- One lid closes each of two removable water tanks in a robot's dock; 400,000 a year.
- Datum: middle of the tank's rim plane; x toward the latch, z up.
- Seal: 2 mm closed-cell foam on the rim of 147 x 182 mm, corner radius 12; to be pressed to 1.2 mm.
- Hinge: a 2 mm pin at x = −80, z = −3.5 turns in the tank's 16 mm wide eye and must stay fast in the lid, which opens by 90° once the tank is lifted out of the dock.
- Latch: its 2 mm pin turns in the lid at x = 80.5, z = 9.5, between latch faces 37.2 mm apart.
- Handle: a bar, 20 mm wide in y, runs along x across the middle, with its underside at z = 8.5, and is joined to the lid at both ends. Fingers need 22 mm below it.
- Keep clear, up to z = −2: a 24 mm round fitting at (40, −70), and a 13 mm wide bend from (−40, −70) to (−56, −70).
- Neighbours: the other lid's half begins at x = −84; the dock's shell stands 98 mm from the middle in y; the tank's flange, 155 x 193 mm outside, reaches from the rim plane down to z = −8.5.
- Loads: 55 N lifted at the handle; 12 kPa of vacuum in one tank.

The fingers need their room inside the tank's height, so the lid is sunk in the middle. A round dish, 130 mm across and 36 mm deep, leaves 26 mm under the handle, and its round plan passes inside both fittings.

The lid is moulded in ABS with 2.2 mm walls, 156 x 194 mm outside. Vacuum presses it down with about 0.012 x 141 x 176 = 300 N. The dish's floor, as a clamped disc of 58 mm radius, sees 0.75 x 0.012 x 58² / 2.2² = 6 MPa.

A separate inner wall, 1.7 mm thick, follows the tank's rim and ends 1.2 mm above it. It presses the foam along one narrow line, while the outer skirt ends 1.5 mm above the rim and stays clear.

Two lugs grip the hinge pin in 1.97 mm holes on either side of the tank's eye. Square lower edges would reach 3.25 mm from the pin's axis, but the tank's flange stands only 2.5 mm from it, and they would strike it after about 12°. The lugs' lower ends are therefore rounded about the pin to a radius of 2.2 mm, which clears the flange by 0.3 mm all the way to 90° and leaves at least 1.1 mm of wall round the hole. The latch lug is 36.6 mm wide and has a 2.15 mm hole, in which the latch's pin turns.

The part in CadQuery (millimetres):

```python
"""Tank lid. Here z = 0 is the floor under the dock; the tank's rim plane lies at z = 542.5."""

import cadquery as cq

DRAFT = 0.6
WALL = 2.2
PIN_FIT, PIN_EYE = 1.97, 2.15  # holes that grip a grooved or knurled pin of 2, and that turn on it
DOCK_H = 561
LID_SIZE = (156, 194)
LID_LOW = 544
LID_TOP = DOCK_H
DISH_D = 130
DISH_DEPTH = 36
TANK_SIZE = (147, 182)
LATCH_PIN_Z = 552
TANK_HINGE_Z = 539


def lid_shape(grow=0):
    return cq.Sketch().rect(LID_SIZE[0] + 2 * grow, LID_SIZE[1] + 2 * grow).vertices().fillet(12 + grow)


def tank_shape(grow=0):
    return cq.Sketch().rect(TANK_SIZE[0] + 2 * grow, TANK_SIZE[1] + 2 * grow).vertices().fillet(12 + grow)


TANK_HINGE, LATCH_PIN = (-LID_SIZE[0] / 2 - 2, TANK_HINGE_Z), (LID_SIZE[0] / 2 + 2.5, LATCH_PIN_Z)


def level(z):
    return cq.Workplane("XY", origin=(0, 0, z))


def dish(grow=0):
    r = DISH_D / 2 + grow
    low = LID_TOP - DISH_DEPTH - grow
    return (
        cq.Workplane("XZ")
        .polyline([(0, LID_TOP + 1), (r + 0.4, LID_TOP + 1), (r - 9, low), (0, low)])
        .close()
        .revolve(360, (0, 0), (0, 1))
        .faces("<Z")
        .edges()
        .fillet(10 + grow)
    )


def make_tank_lid():
    lid = (
        level(LID_LOW)
        .placeSketch(lid_shape())
        .extrude(LID_TOP - LID_LOW, taper=DRAFT)
        .faces(">Z")
        .edges()
        .fillet(2)
    )
    lid = lid.cut(level(LID_LOW).placeSketch(lid_shape(-WALL)).extrude(LID_TOP - WALL - LID_LOW, taper=DRAFT))
    lid = lid.union(dish(WALL).intersect(level(500).rect(180, 180).extrude(LID_TOP - 1 - 500)))
    lid = lid.cut(dish())

    # the wall that presses the seal, and the lugs for hinge and latch
    wall_top = LID_TOP - WALL
    wall_h = wall_top - (LID_LOW - 0.3)
    seal_wall = (
        level(wall_top)
        .placeSketch(tank_shape(-0.2))
        .extrude(-wall_h, taper=DRAFT)
        .cut(level(wall_top).placeSketch(tank_shape(-1.9)).extrude(-wall_h, taper=-DRAFT))
    )
    lid = lid.union(seal_wall)

    x0, x1 = TANK_HINGE[0] - 2.4, -LID_SIZE[0] / 2 + 0.2
    for s in (1, -1):
        lug = (
            level(LID_LOW + 4)
            .center((x0 + x1) / 2, s * (8.3 + 15) / 2)
            .rect(x1 - x0, 15 - 8.3)
            .extrude(-(LID_LOW + 4 - (TANK_HINGE_Z - 2.5)), taper=DRAFT)
        )
        lid = lid.union(lug)

    # below the pin the hinge lugs are round, so that they turn clear of the tank's flange
    lid = lid.cut(
        level(TANK_HINGE_Z - 3)
        .center(TANK_HINGE[0], 0)
        .rect(6, 32)
        .extrude(3)
        .cut(cq.Workplane("XZ").center(*TANK_HINGE).circle(4.4 / 2).extrude(17, both=True))
    )

    x0, x1 = LID_SIZE[0] / 2 - 1, LATCH_PIN[0] + 2
    lid = lid.union(
        level(LATCH_PIN_Z + 2).center((x0 + x1) / 2, 0).rect(x1 - x0, 2 * 18.3).extrude(-4, taper=DRAFT)
    )

    lid = lid.cut(cq.Workplane("XZ").center(*TANK_HINGE).circle(PIN_FIT / 2).extrude(16, both=True))
    lid = lid.cut(cq.Workplane("XZ").center(*LATCH_PIN).circle(PIN_EYE / 2).extrude(19, both=True))
    return lid


result = make_tank_lid()
```
